- Carries the cable sockets at the back of a robot's cast base and closes the lower part of an opening there.
- Datum: the base's middle plane (y) and underside (z). The opening spans y ±66, z 13 to 118. A separate lid covers it from z 76.5 upward.
- M5 threads in the base at y ±74, z 14 and 67. The machined face is at least 170 mm wide.
- Motor socket: 50 mm barrel at (−36, 43), with a square flange and four M4 screws at 49.2 mm pitch.
- Sockets held by ring nuts: 30 mm at (46, 54), with a nut 36 mm across flats, and 16 mm at (16, 30). Gas union: 12 mm at (11, 64).
- Protective earth: an M5 screw at (54, 23), put in from outside. A nut holds the earth strap's lug on the plate's inner face, over a 10 mm toothed washer that needs bare metal.
- Heavy plugs are pushed and pulled by hand. Workshop dust. 300 a year.

The plate is flat and full of round holes of different sizes, so it is laser-cut from DC01 sheet. At 3 mm it stands up to plugs being pulled, and it gives the M4 screws of the motor socket about four turns of thread. Those four holes and the earth hole are tapped in the plate, so no loose nuts are needed behind the big socket.

The outline is 162 × 71 mm. It laps the opening by 15 mm at the sides and 8 mm below, and stops 0.5 mm short of the lid, so either comes off alone. Left empty, that gap would be an open slit across the 132 mm of the opening and let dust in. So plate and lid are bedded in sealing compound that also fills the slit; it is cut when one of them comes off, and renewed afterwards. Socket holes are 0.5 mm over their barrels. The fixing holes are 5.5 mm.

The 30 mm socket's nut measures 41.6 mm over its corners. A corner turned outward would reach y 66.8, past the opening's edge at 66, and keep the plate off the base. So the nut is held with a flat toward that edge, 2 mm clear of it, while the socket is turned tight.

The plate is painted against rust, with a 12 mm spot round the earth screw masked on the inner face, because paint under the toothed washer would break the earth path.

CAD program (OpenSCAD, mm):

```openscad
// Connector plate, drawn flat: x and y are the brief's y and z, and z runs from the outer face (0) to the face that lies on the base.

$fn = 96;

CLEAR_5 = 5.5;

PLATE_SCREWS = grid([-74, 74], [14, 67]);
SOCKETS = [  // y, z, barrel
    [-36, 43, 50],  // motor
    [46, 54, 30],   // signal
    [16, 30, 16],   // feeder
    [11, 64, 12],   // gas
];
MOTOR_FLANGE_PITCH = 49.2;
SOCKET_SCREWS = corners_of(MOTOR_FLANGE_PITCH, SOCKETS[0]);
EARTH_AT = [54, 23];

PLATE = [-81, 81, 5, 76];  // sealing compound fills the 0.5 between its upper edge and the lid
PLATE_T = 3;
PLATE_R = 3;

function grid(us, vs) = [for (u = us, v = vs) [u, v]];

function corners_of(pitch, centre = [0, 0]) =
    grid([centre[0] - pitch / 2, centre[0] + pitch / 2],
         [centre[1] - pitch / 2, centre[1] + pitch / 2]);

module oblong(u0, u1, v0, v1, r) {
    translate([u0 + r, v0 + r])
        offset(r = r)
            square([u1 - u0 - 2 * r, v1 - v0 - 2 * r]);
}

module holes(d, points) {
    for (p = points)
        translate([p[0], p[1]])
            circle(d = d);
}

linear_extrude(PLATE_T)
    difference() {
        oblong(PLATE[0], PLATE[1], PLATE[2], PLATE[3], PLATE_R);
        holes(CLEAR_5, PLATE_SCREWS);
        for (s = SOCKETS)
            holes(s[2] + 0.5, [s]);
        holes(5, [EARTH_AT]);
        holes(4, SOCKET_SCREWS);
    }
```
